This piece closes the outer end of a drone's hollow wing and carries a 0.2 kg pod beside it. Take the leading edge at the wing's end as datum. The section there is symmetric, 180 mm long and 22 mm thick, with 1.8 mm skins; the spars stop 15 mm short of the end. The pod is a 32 mm cylinder parallel to the body, its axis 60 mm outboard, held by M3 screws 58 and 108 mm aft of the datum. The aileron's hinge line crosses the end 137 mm aft and sweeps back 14.4 degrees; its 3 mm pin and M4 retaining screw must come out this way with the pod removed. The skins stop 5 mm ahead of that line, and the aileron behind them ends 3 mm short of the wing's end. Loads are 15 g forward and 6 g upward. Make 100 a year for left and right wings.

At 15 g the pod pulls with 0.2 x 147 = 29 N, only 1.8 N m at the wing's end. Shape matters more than strength: a wing section must blend into a round saddle. Sintered PA12 makes that without a mould.

A plug fills the 15 mm between spars and wing end and is bonded to both skins. It slants along the line at 40% of the wing's chord, so it slides in despite the taper. Outside, the section shrinks to a pylon about 117 mm long and 14 mm thick where it meets the pod, cut to the pod's 16 mm radius.

Two 4 mm holes, 12 mm deep from the saddle, take heat-set M3 inserts, since the pod will come off repeatedly. A 4.5 mm hole on the hinge line, opening into a slot, lets the pin and its screw out.

The shape is symmetric about the chord plane, so turning it over suits the other wing.

The part in build123d (millimetres):

```python
"""Wing tip. Closes the wing, and is the pod's pylon.

Drawn in place on the left wing: X runs forward, Y outboard, and Z is 0 in the chord plane.
The leading edge at the wing's end, the brief's datum, lies at X 1068, Y 925.
"""

import math
from collections import namedtuple
from build123d import *

SEAM_Z = 191.5  # height of the body's seam above the floor; this piece's shape does not use it
BOND = 0.15
Panel = namedtuple("Panel", "rows hinge inner outer horn lugs plug")
WING = Panel(((135, 1456, 1032, 51), (925, 1068, 888, 22)), ((1134, 135), (931, 925)), 593, 922, 680, (612, 760, 897), 912)
EDGE, SKIN = 1.4, 1.8  # trailing edge; wing skin
ROOT_Y, WING_TIP_Y, TIP_PLUG = WING.rows[0][0], WING.rows[1][0], 15
POD_Y = 985
POD_D = 32
POD_SCREWS = (960, 1010)
PYLON = (975, 1040, 930, 13)
NOSE_R = 4
HINGE_GAP = 0.8
GRUB_D = 4
CUT, KEEP = Mode.SUBTRACT, Mode.INTERSECT


def slab(x0, x1, y0, y1, z0, z1):
    return Solid.make_box(x1 - x0, y1 - y0, z1 - z0, Plane(origin=(x0, y0, z0)))


def rod(diameter, start, end):
    way = Vector(end) - Vector(start)
    return Solid.make_cylinder(diameter / 2, way.length, Plane(origin=start, z_dir=way))


def foil(share, thickness):
    """Half the thickness of the symmetric NACA four-digit section at that share of the chord."""
    return 5 * thickness * (0.2969 * share ** 0.5 - 0.126 * share - 0.3516 * share ** 2 + 0.2843 * share ** 3 - 0.1036 * share ** 4) + EDGE / 2 * share


SHARES = [(k / 14) ** 2 for k in range(15)]  # close together at the nose


def section(y, lead, trail, thickness):
    upper = [Vector(lead + (trail - lead) * u, y, foil(u, thickness)) for u in SHARES]
    halves = [Edge.make_spline([Vector(p.X, y, s * p.Z) for p in upper], parameters=list(range(len(upper)))) for s in (1, -1)]
    return Face(Wire([*halves, Edge.make_line(halves[0] @ 1, halves[1] @ 1)]))


def wing_row(y):
    root, tip = WING.rows
    return [a + (b - a) * (y - root[0]) / (tip[0] - root[0]) for a, b in zip(root, tip)]


def wing_point(share, y, inset=0):
    """A point of the wing's upper face, that far inside it."""
    def at(u, span):
        _, lead, trail, thickness = wing_row(span)
        return Vector(lead + (trail - lead) * u, span, foil(u, thickness))
    n = (at(share + 1e-6, y) - at(share, y)).cross(at(share, y) - at(share, y + 1)).normalized()
    p = at(share, y) - Vector(n.X, 0, n.Z) * (inset / (n.X ** 2 + n.Z ** 2))
    return p if share else Vector(p.X, y, 0)


def wing_line(y, inset):
    """The upper face's line from nose to tail, up to where it meets the chord."""
    low, high = 0.5, 1.0
    for _ in range(30):
        low, high = ((low + high) / 2, high) if wing_point((low + high) / 2, y, inset).Z > 0 else (low, (low + high) / 2)
    points = [wing_point(u * low, y, inset) for u in SHARES]
    return points[:-1] + [Vector(points[-1].X, y, 0)] if inset else points


def wing_spline(y, inset, side=1):
    points = [Vector(p.X, y, side * p.Z) for p in wing_line(y, inset)]
    nose = Vector(-0.1, 0, 1.1) * points[1].Z * side  # leaves the seam with draft
    return Edge.make_spline(points, [Vector(nose.X, 0, side * nose.Z), (points[-1] - points[-2]) * 1.04], parameters=list(range(len(SHARES))), scale=False)


def sweep_of(panel):
    (x0, y0), (x1, y1) = panel.hinge
    return math.degrees(math.atan2(x0 - x1, y1 - y0))


def hinge_x(panel, y, ahead=0):
    angle = math.radians(sweep_of(panel))
    return panel.hinge[0][0] - (y - panel.hinge[0][1]) * math.tan(angle) + ahead / math.cos(angle)


def on_hinge(panel, y):
    """A place on the hinge line: Y runs out along it, X forward."""
    return Location((hinge_x(panel, y), y, 0), (0, 0, sweep_of(panel)))


HINGE_FACE = NOSE_R + HINGE_GAP


def spar_x(share, y):
    _, lead, trail, _ = wing_row(y)
    return lead + (trail - lead) * share


def spar_angle(share):
    return math.atan2(spar_x(share, ROOT_Y) - spar_x(share, WING_TIP_Y), WING_TIP_Y - ROOT_Y)


TIP_WAY = Vector(-math.sin(spar_angle(0.4)), math.cos(spar_angle(0.4)))  # the tip's plug goes in along the line at 40% of the wing's chord


def pylon():
    y, lead, trail, thickness = WING.rows[1]
    return [section(*row) for row in (WING.rows[1], (y + 12, lead - 12, trail + 4, thickness - 4), PYLON)]


UP = Pos(0, 0, SEAM_Z) * Rot(0, 0, -90)  # from the aircraft's own axes to the floor's


def spot(place, x=0, y=0, z=0):
    return (place * Pos(x, y, z)).position


def at(x, y, z):
    return [round(v, 3) for v in spot(UP, x, y, z)]


with BuildPart() as tip:
    add(Solid.extrude(Face(Wire([wing_spline(WING_TIP_Y, SKIN + BOND, side) for side in (1, -1)])), -TIP_WAY * (TIP_PLUG / TIP_WAY.Y)))
    add(slab(hinge_x(WING, WING_TIP_Y - TIP_PLUG, HINGE_FACE + 1), spar_x(0.04, WING_TIP_Y), 0, POD_Y, -20, 20), mode=KEEP)
    loft(pylon(), ruled=True)
    add(rod(POD_D, (800, POD_Y, 0), (1200, POD_Y, 0)), mode=CUT)
    add([rod(4, (x, POD_Y, 0), (x, POD_Y - POD_D / 2 - 12, 0)) for x in POD_SCREWS], mode=CUT)
    with Locations(on_hinge(WING, WING_TIP_Y)):
        add([rod(GRUB_D + 0.5, (0, -5, 0), (0, 23, 0)), slab(-2.5, 2.5, 22, 60, -10, 10)], mode=CUT)  # the aileron's pin goes in here, with the pod off

result = tip.part
```
